This fixed base holds a motor wheel in a robot's triangular pocket: flats 8.7 mm from the axis, corners on 24.6 mm, 2.5 mm deep, M2.5 screws at 0°, 120° and 240° on a 17.5 mm circle. Depths from the mounting face: sealed 5 × 11 × 5 bearings at 6.5–11.5 and 20–25 mm, a 0.5 mm wave washer before the rear one; a turning nut and 12 mm disc ahead of the front one; a stator at 16–24, bore 17.06 with a flat at 7.03 toward −60°; a circuit board from 10.6, bored 19.4 with a flat at 7.65, M2 screws likewise on 33 mm; a felt seal at 5.3–6.8 on a 24.2 mm neck. A socket, 7.3 mm wide at radius 7.7–10.8 and −60°, rises from the board and is potted at its foot. Phase pins at radius 14.2, 160–200°, are soldered from the front. Knocks and skids apply 3.7 N m. Make 100,000 yearly.

Bearings, stator, board and carrier all meet in this piece, so one A380 die casting holds them in line, with its seats turned afterwards. The stator sits on a 17 mm seat with a flat at 7 mm that keys it. The front bearing seat is 11.02 mm, with room for a bond; the rear is 11.01 mm, so that ring can slide. Between them a 9.4 mm bore leaves one shoulder for the front outer ring and one for the wave washer.

The boss has three flats at 8.4 mm, drafted 3°, and M2.5 threads 5.5 mm deep. The 3,700 N mm from knocks and skids pull the worst screw with roughly 3,700/(1.5 × 8.75) = 282 N.

A 41 mm flange, 1.5 mm thick, carries three tapped posts for the board. A curved window passes the socket, and a low wall round its foot holds the potting. A second window lets the soldering iron reach the pins.

The model, in CadQuery:

```python
"""Base.

z is the axle and points to the mounting side. The mounting face is at z = 5, so a depth d from it lies at z = 5 - d.
"""

import math
import cadquery as cq

DRAFT = 1  # degrees, on moulded and cast faces
LEAD_IN = 0.3
BOSS_Z = 5
NECK_Z = 2
NECK_D = 24.2
NECK_CHAMFER = 0.2  # lets the felt on
BOSS_FLAT, BOSS_BLEND = 8.4, 1.2
MOUNT_PCD, MOUNT_THREAD, MOUNT_DRILL = 17.5, 2.5, 2.05
MOUNT_TAPPED, MOUNT_DRILLED = 5.5, 7
RECESS_D = 12.4
SOCKET_ANGLE = -60
WINDOW_IN, WINDOW_OUT, WINDOW_HALF, WINDOW_CORNER = 7.35, 11.15, 25, 0.8
FLANGE_D, FLANGE_T, FLANGE_Z = 41, 1.5, -2.3
FLANGE_BACK_Z = FLANGE_Z - FLANGE_T
NECK_FILLET = 0.5
POST_R, POST_D, POST_H = 16.5, 4.8, 1.8  # three posts carry the board
POST_THREAD = 2
DAM_OUT, DAM_W, DAM_T, DAM_H = 13.6, 10.8, 1.3, 1.6  # a wall round the socket's foot; with the board it shuts the sealant in
ACCESS_IN, ACCESS_OUT, ACCESS_HALF, ACCESS_CORNER = 13, 17.5, 30, 1.5  # lets the soldering iron through to the terminals
TUBE_D, TUBE_FLAT, TUBE_DRAFT = 19, 7.45, 1.2  # the flat lets the socket pass
SEAT_D, KEY_FLAT = 17, 7  # the stator's seat
SHOULDER_D = 9.4  # between the bearings
SLOTS = 18
SHEET, SHEETS = 0.5, 16
STACK = SHEET * SHEETS
STACK_Z = -11
STACK_BACK_Z = STACK_Z - STACK
TOOTH_PITCH = 360 / SLOTS
TERMINAL_TEETH = (8, 9, 10)
BEARING_D = 11
BEARING_W = 5
FRONT_SEAT_D, REAR_SEAT_D = BEARING_D + 0.02, BEARING_D + 0.01  # the front ring is bonded against its shoulder and locates the wheel; the rear one slides
RECESS_Z = -1.5
FRONT_BEARING_Z = RECESS_Z - BEARING_W
TUBE_END_Z = STACK_BACK_Z - 1
REAR_BEARING_Z = TUBE_END_Z + BEARING_W  # its front face
WAVE_H = 0.5
BOARD_Z = FLANGE_BACK_Z - POST_H
THIRDS = (0, 120, 240)


def polar(radius, angle):
    return radius * math.cos(math.radians(angle)), radius * math.sin(math.radians(angle))


def lean(height, angle=DRAFT):
    return height * math.tan(math.radians(angle))


def drill_point(diameter, angle=140):
    return diameter / 2 / math.tan(math.radians(angle / 2))


def about_axle(body, angle):
    return body.rotate((0, 0, 0), (0, 0, 1), angle)


def turned(angle, level=0):
    """The plane across the axle at a level, with its x axis at an angle."""
    return cq.Plane(origin=(0, 0, level), xDir=(*polar(1, angle), 0), normal=(0, 0, 1))


def sector(inner, outer, half_angle, plane, corner):
    """A part of a ring, lying about the plane's x axis, ready to extrude."""
    ring = (
        cq.Workplane(plane)
        .moveTo(*polar(inner, -half_angle))
        .lineTo(*polar(outer, -half_angle))
        .threePointArc((outer, 0), polar(outer, half_angle))
        .lineTo(*polar(inner, half_angle))
        .threePointArc((inner, 0), polar(inner, -half_angle))
        .wire()
        .val()
    )
    return cq.Workplane(plane).add(ring.fillet2D(corner, ring.Vertices())).toPending()


def boss_flat():
    """What one flat of the triangular boss takes from the neck, about the x axis; its ends curve round into the corners."""
    height, foot = BOSS_Z + 1 - NECK_Z, BOSS_FLAT + lean(BOSS_Z - NECK_Z, 3)
    end = math.sqrt((NECK_D / 2) ** 2 - foot**2) - BOSS_BLEND / 3
    back, along = polar(3, 60)
    side = [(foot, end), (foot - back, end + along), (NECK_D, end + along)]
    corners = side + [(x, -y) for x, y in reversed(side)]
    wire = cq.Wire.makePolygon([cq.Vector(x, y, NECK_Z) for x, y in corners], close=True)
    wire = wire.fillet2D(BOSS_BLEND, [v for v in wire.Vertices() if abs(v.X - foot) < 1e-6])
    return cq.Workplane(obj=cq.Solid.extrudeLinear(wire, [], cq.Vector(-lean(height, 3), 0, height)))


def cast_stud(diameter, length, draft):
    """A tapered stud on the flange's back, with a fillet at its root."""
    radius, end = diameter / 2, FLANGE_BACK_Z - length
    return (
        cq.Workplane("XZ")
        .polyline([(0, FLANGE_BACK_Z + 0.5), (radius + 1, FLANGE_BACK_Z + 0.5), (radius + 1, FLANGE_BACK_Z), (radius, FLANGE_BACK_Z),
                   (radius - lean(length, draft), end), (0, end)])
        .close()
        .revolve(360, (0, 0, 0), (0, 1, 0))
        .edges(cq.selectors.RadiusNthSelector(1))
        .fillet(0.6)
    )


def base_tube():
    """The cast tube from the flange to the stator's shoulder."""
    tube_flat = cq.Plane(origin=(*polar(TUBE_FLAT, SOCKET_ANGLE), FLANGE_BACK_Z), normal=(*polar(1, SOCKET_ANGLE), -lean(1, TUBE_DRAFT)))
    beyond = cq.Workplane(tube_flat).rect(3 * TUBE_D, 3 * TUBE_D).extrude(TUBE_D)
    return cast_stud(TUBE_D, FLANGE_BACK_Z - STACK_Z, TUBE_DRAFT).cut(beyond)


def stator_seat():
    length = STACK_Z - TUBE_END_Z
    key = (  # the flat that keys the stator
        cq.Workplane(turned(SOCKET_ANGLE, TUBE_END_Z))
        .center(KEY_FLAT, 0)
        .box(SEAT_D, SEAT_D, length, centered=(False, True, False))
    )
    return (
        cq.Workplane("XY", origin=(0, 0, TUBE_END_Z))
        .circle(SEAT_D / 2)
        .extrude(length)
        .faces("<Z")
        .edges()
        .chamfer(LEAD_IN)
        .cut(key)
    )


def board_post():
    return cast_stud(POST_D, POST_H, 5).translate((POST_R, 0, 0))


def socket_window():
    """The curved window for the socket, through boss, neck and flange."""
    plan = sector(WINDOW_IN, WINDOW_OUT, WINDOW_HALF, turned(SOCKET_ANGLE, BOSS_Z + 1), WINDOW_CORNER)
    return plan.extrude(FLANGE_BACK_Z - BOSS_Z - 1, taper=0.8 * DRAFT)


def dam_block(margin, height, draft):
    """The room round the socket's foot, grown by a margin; it hangs from the flange's back and starts inside the tube."""
    start, end, half, corner = RECESS_D / 2, DAM_OUT + margin, DAM_W / 2 + margin, 1 + margin
    return (
        cq.Workplane(turned(SOCKET_ANGLE, FLANGE_BACK_Z))
        .moveTo(start, -half)
        .lineTo(end - corner, -half)
        .tangentArcPoint((end, corner - half), relative=False)
        .lineTo(end, half - corner)
        .tangentArcPoint((end - corner, half), relative=False)
        .lineTo(start, half)
        .close()
        .extrude(-height, taper=draft)
    )


def dam():
    return dam_block(DAM_T, DAM_H, 4).cut(dam_block(0, POST_H, -4))


def access_window():
    plan = sector(ACCESS_IN, ACCESS_OUT, ACCESS_HALF, turned(TERMINAL_TEETH[1] * TOOTH_PITCH, FLANGE_BACK_Z), ACCESS_CORNER)
    return plan.extrude(2 * FLANGE_T, taper=-4)


def bore():
    rear_shoulder_z = REAR_BEARING_Z + WAVE_H
    return (
        cq.Workplane("XZ")
        .polyline([
            (0, BOSS_Z), (RECESS_D / 2, BOSS_Z), (RECESS_D / 2, RECESS_Z),  # recess for the nut
            (FRONT_SEAT_D / 2 + LEAD_IN, RECESS_Z), (FRONT_SEAT_D / 2, RECESS_Z - LEAD_IN), (FRONT_SEAT_D / 2, FRONT_BEARING_Z),
            (SHOULDER_D / 2, FRONT_BEARING_Z), (SHOULDER_D / 2, rear_shoulder_z), (REAR_SEAT_D / 2, rear_shoulder_z),
            (REAR_SEAT_D / 2, TUBE_END_Z + LEAD_IN), (REAR_SEAT_D / 2 + LEAD_IN, TUBE_END_Z), (0, TUBE_END_Z)])
        .close()
        .revolve(360, (0, 0, 0), (0, 1, 0))
    )


def mount_hole():
    return (
        cq.Workplane("XZ", origin=(MOUNT_PCD / 2, 0, BOSS_Z))
        .polyline([(0, 0), (MOUNT_THREAD / 2, 0), (MOUNT_THREAD / 2, -MOUNT_TAPPED), (MOUNT_DRILL / 2, -MOUNT_TAPPED),
                   (MOUNT_DRILL / 2, -MOUNT_DRILLED), (0, -MOUNT_DRILLED - drill_point(MOUNT_DRILL))])
        .close()
        .revolve(360, (0, 0, 0), (0, 1, 0))
    )


base = (
    cq.Workplane("XZ")
    .moveTo(0, BOSS_Z)
    .lineTo(NECK_D / 2 - NECK_CHAMFER, BOSS_Z)
    .lineTo(NECK_D / 2, BOSS_Z - NECK_CHAMFER)
    .lineTo(NECK_D / 2, FLANGE_Z + NECK_FILLET)
    .tangentArcPoint((NECK_D / 2 + NECK_FILLET, FLANGE_Z), relative=False)
    .lineTo(FLANGE_D / 2 - LEAD_IN, FLANGE_Z)
    .lineTo(FLANGE_D / 2, FLANGE_Z - LEAD_IN)
    .lineTo(FLANGE_D / 2, FLANGE_BACK_Z)
    .lineTo(0, FLANGE_BACK_Z)
    .close()
    .revolve(360, (0, 0, 0), (0, 1, 0))
)
for angle in THIRDS:  # three flats leave the triangular boss
    base = base.cut(about_axle(boss_flat(), SOCKET_ANGLE + angle))
base = base.union(base_tube()).union(stator_seat())
for angle in THIRDS:
    base = base.union(about_axle(board_post(), angle))
base = base.union(dam()).cut(socket_window()).cut(access_window()).cut(bore())
for angle in THIRDS:
    base = base.cut(about_axle(mount_hole(), angle))
base = (
    base.copyWorkplane(cq.Workplane("XY"))
    .polarArray(POST_R, 0, 360, 3)
    .hole(POST_THREAD, -BOARD_Z)
)

result = base
```
